A spool of welding wire, 300 mm across and up to 15 kg, rides on a robot's turret and needs an upright to hang from. The turret offers a flat pad with two M8 threads, 22 mm apart on a line that leans back 15°; measured up that line from midway between them, the spool's axle, an M12 stud 20 mm long, belongs at 285 mm, and the spool's middle then hangs about 60 mm off the upright's side. Above the axle the same upright holds a 12.7 mm guide rod, standing in line with it. The turret's moves shake the spool sideways with up to 10 m/s², in welding spatter, and 150 are needed a year.

The turret already sets the lean, so the post itself can be straight, and a piece of 25.4 mm square bar needs only sawing and drilling. Flat sides also give the pad, the spool's collar and the screw heads something to bear on.

I check it at the upper screw hole, 274 mm below the axle. Shaking gives 150 N × 0.274 m = 41 N m, and the spool's offset and the lean add about 10 N m each. With the 9 mm hole taken out, that comes to some 33 MPa, far below the steel's yield.

The M12 thread goes right through, 25 mm long. The rod's socket is 12.8 mm wide and 24 mm deep in the top end. At a total length of 342 mm, the drill's point stops 3 mm above the M12 thread. An M6 set screw from behind holds the rod, so it can be turned to aim the wire. Black paint keeps off rust.

CAD program (CadQuery, mm):

```python
"""Wire post."""

import math
import cadquery as cq

JIG_POINT = 118  # drill point

POST_HOLES_Z = (-11, 11)
POST, POST_Z, POST_SOCKET = 25.4, (-20, 322), 24
ROD_D = 12.7
SPOOL_Z = 285
SPINDLE_D = 12
POST_HOLE_D = 9  # M8 clearance
POST_SET_D = 6

post_bar = (
    cq.Workplane("XY", origin=(0, 0, POST_Z[0]))
    .rect(POST, POST)
    .extrude(POST_Z[1] - POST_Z[0])
)

post_holes = (
    cq.Workplane("XZ")
    .pushPoints([(0, z) for z in POST_HOLES_Z])
    .circle(POST_HOLE_D / 2)
    .extrude(POST, both=True)
)

# rod socket with its drill point
socket_r = (ROD_D + 0.1) / 2
socket_point = socket_r / math.tan(math.radians(JIG_POINT / 2))
socket = (
    cq.Workplane("XZ", origin=(0, 0, POST_Z[1]))
    .polyline([
        (0, 0.2),
        (socket_r, 0.2),
        (socket_r, -POST_SOCKET),
        (0, -POST_SOCKET - socket_point),
    ])
    .close()
    .revolve(360, (0, 0, 0), (0, 1, 0))
)

# set screw hole, from the back face into the socket
post_set_thread = (
    cq.Workplane("YZ", origin=(-POST / 2, 0, POST_Z[1] - POST_SOCKET / 2))
    .circle(POST_SET_D / 2)
    .extrude((POST - ROD_D) / 2 + 0.5)
)

spindle_thread = (
    cq.Workplane("XZ", origin=(0, 0, SPOOL_Z))
    .circle(SPINDLE_D / 2)
    .extrude(POST, both=True)
)

result = (
    post_bar
    .cut(post_holes)
    .cut(socket)
    .cut(post_set_thread)
    .cut(spindle_thread)
)
```
